A robot's hub motor has a fixed steel axle, 15 mm round with two flats 12 mm apart and about 9 mm wide. It lies with its upper flat against the roof of a slot in an aluminium arm 40 mm wide, and the part wanted here holds it in from below. Four M5 screws, at the corners of a rectangle 30 mm along the arm and 24 mm across it and centred on the axle, are tightened to 4 kN each. The lower flat stands 0.3 mm proud of the arm. The motor's torque on the axle reaches 12 N m in both directions, and the part is taken off whenever a wheel is changed. The yearly need is 4,000.

To rock the axle off its flats, 12 N m must overcome the clamping force at half a flat's width: 12/0.0044 = 2.7 kN. The screws give 16 kN, so the joint stays shut.

Those 16 kN bend the clamp between the screw rows. Taken as a point load over 30 mm, that is 120 N m on a section 40 mm wide. At 10 mm thick the stress is 180 MPa, below the 235 MPa yield of S235; at 6 mm it would be 500 MPa.

So it is a plain 46 × 40 × 10 mm plate, laser-cut, with R4 corners and four 5.5 mm clearance holes. It needs no groove, since the axle's flat locates itself on the flat face. It is tumbled to take off the cut edges and zinc plated.

The part in CadQuery (millimetres):

```python
"""Axle clamp."""

import cadquery as cq

CLEAR = {3: 3.4, 4: 4.5, 5: 5.5}
ARM_W = 40
CLAMP_SIZE = (46, ARM_W, 10)
CLAMP_SCREWS = (30, 24)


clamp = (
    cq.Workplane("XY")
    .box(*CLAMP_SIZE, centered=(True, True, False))
    .edges("|Z")
    .fillet(4)
    .cut(
        cq.Workplane("XY")
        .rarray(*CLAMP_SCREWS, 2, 2)
        .circle(CLEAR[5] / 2)
        .extrude(CLAMP_SIZE[2])
    )
)

result = clamp
```
